Design the moving jaw of a screw clamp that squeezes soft tubing against a fixed crossbar. Distances are from the screw axis, depths from the crossbar's inner face.

- Screw leg: 6 mm crests up to 23.2 mm depth, tapering to plain 5.3 mm wire from 21.7 mm depth. The jaw slides and swings on it.
- Second leg: 5.3 mm round, axis at 27 mm, ending at 27.2 mm depth. It stops the swing.
- Both legs join the crossbar in bends of 2.85 mm inside radius, centred 5.5 mm inward of each leg's axis.
- Nut: 9 mm thrust collar on the screw axis, rising to 22.9 mm depth. Tightening drags the jaw clockwise, seen from the nut.
- Opening: 0.5 to 20 mm, face parallel to the crossbar.
- Swung 90°, it leaves a 17 mm mouth.
- Load: 290 N at 19 mm; friction coefficient 0.15 to 0.45. The tubing alone pushes the jaw back.
- -80 to 200 °C, water, ethanol; 20,000 a year.

The load sits beside the screw, so the jaw needs two guides well apart. At 0.45 friction, a spacing under 2 x 0.45 x 19 = 17 mm would jam. A channel folded from 1.5 mm S355 strip, 22.5 mm high, puts them 21 mm apart. It is stamped in a progressive die and zinc plated.

The seat has a 6.2 mm hole that bears on the crests. The pressing flange has a slot whose back edge bears on the plain wire. Offsetting the two bearing edges for the 0.35 mm thread height keeps the face square.

The flange stops at 23 mm and the slot reaches 4 mm, so both meet the crossbar's bends only at about 0.45 mm. The flanges' free edge is 6 mm from the axis. The closed jaw rests on the second leg 2.9° past square, so a 90° swing leaves a 17.3 mm mouth.

The web slopes at 45° to a nose that passes the second leg and lies against it on the side where tightening presses it home.

The model, in CadQuery:

```python
"""Jaw.

The origin is on the screw axis, in the seat's outer face, where the nut pushes. Y points to the crossbar,
X to the second leg; the pressing face is at Y = JAW_HEIGHT. The long leg is the screw leg, the short leg the second.
"""

from math import pi
import cadquery as cq

THREAD = 6
WIRE = 5.3
SPAN = 27  # between the axes of the legs; tubing to 14 lies flat between them, wider tubing folds at its edges
SHEET = 1.5
BEND_IN = 1.2
BEND_OUT = BEND_IN + SHEET
K_FACTOR = 0.38
ALLOWANCE = pi / 2 * (BEND_IN + K_FACTOR * SHEET)
JAW_HEIGHT = 22.5
WEB_HEIGHT = JAW_HEIGHT - 2 * BEND_OUT
BACK = 6.3  # from the long leg to the back edge
HEEL = 14  # from the long leg to the foot of the 45 degree slope
NOSE_RADIUS = 1
RELIEF = 4  # from each leg to the pressing face, which so clears the crossbar's bends
PRESS_END = SPAN - RELIEF
WEB = 4  # from the long leg to the inside of the web
FLANGE = 6  # from the long leg to the flanges' free edge
CORNER = 3  # of the flanges; lets the pressing face swing past the short leg
GUIDE_HOLE = 6.2  # passes the thread's crests
SEAT_HOLE = (THREAD - GUIDE_HOLE) / 2
SLOT_FROM, SLOT_TO = (GUIDE_HOLE - WIRE) / 2, RELIEF - GUIDE_HOLE / 2
ROOT = WEB - BEND_IN
FLANGE_FLAT = ROOT + FLANGE
TOE = HEEL - ALLOWANCE

low, high = BEND_OUT, JAW_HEIGHT - BEND_OUT
web = (
    cq.Workplane("XY", origin=(0, 0, WEB))
    .polyline([(-BACK, low), (HEEL, low), (HEEL + WEB_HEIGHT, high), (-BACK, high)])
    .close()
    .extrude(SHEET)
    .edges("|Z")
    .edges(">X")
    .fillet(NOSE_RADIUS)
)

# Pressing flange and its bend
pad = (
    cq.Workplane("XZ", origin=(0, JAW_HEIGHT, 0))
    .polyline([(-BACK, -FLANGE), (PRESS_END, -FLANGE), (PRESS_END, ROOT), (-BACK, ROOT)])
    .close()
    .extrude(SHEET)
    .edges("|Y")
    .edges("<Z")
    .fillet(CORNER)
)
pad_bend = (
    cq.Workplane("XY", origin=(0, 0, ROOT))
    .polyline(
        [
            (-BACK, JAW_HEIGHT - SHEET),
            (PRESS_END, JAW_HEIGHT - SHEET),
            (PRESS_END, JAW_HEIGHT),
            (-BACK, JAW_HEIGHT),
        ]
    )
    .close()
    .revolve(90, (0, high, 0), (1, high, 0))
)

# Seat of the nut and its bend
seat = (
    cq.Workplane("XZ")
    .polyline([(-BACK, -FLANGE), (TOE - FLANGE_FLAT, -FLANGE), (TOE, ROOT), (-BACK, ROOT)])
    .close()
    .extrude(-SHEET)
    .edges("|Y")
    .edges("<Z")
    .fillet(CORNER)
)
seat_bend = (
    cq.Workplane("XY", origin=(0, 0, ROOT))
    .polyline([(-BACK, 0), (HEEL, 0), (HEEL, SHEET), (-BACK, SHEET)])
    .close()
    .revolve(90, (0, low, 0), (-1, low, 0))
)

# The slope winds on through that bend
wind = cq.Wire.makeHelix(4 * ALLOWANCE, ALLOWANCE, BEND_OUT, lefthand=True).moved(
    cq.Location(cq.Plane(origin=(HEEL, low, ROOT), xDir=(0, 0, 1), normal=(-1, 0, 0)))
)
slope = (
    cq.Workplane("XZ", origin=(HEEL, low, WEB + SHEET / 2))
    .rect(2 * ALLOWANCE, SHEET + BEND_IN, centered=(False, True))
    .sweep(cq.Workplane(obj=wind), isFrenet=True)
)

# Guide hole and guide slot
guide_hole = cq.Workplane("XZ").center(SEAT_HOLE, 0).circle(GUIDE_HOLE / 2).extrude(-BEND_OUT)
guide_slot = (
    cq.Workplane("XZ", origin=(0, JAW_HEIGHT, 0))
    .center((SLOT_FROM + SLOT_TO) / 2, 0)
    .slot2D(SLOT_TO - SLOT_FROM + GUIDE_HOLE, GUIDE_HOLE)
    .extrude(BEND_OUT)
)

result = (
    web.union(pad_bend)
    .union(pad)
    .union(seat_bend)
    .union(seat)
    .cut(slope)
    .cut(guide_hole)
    .cut(guide_slot)
)
```
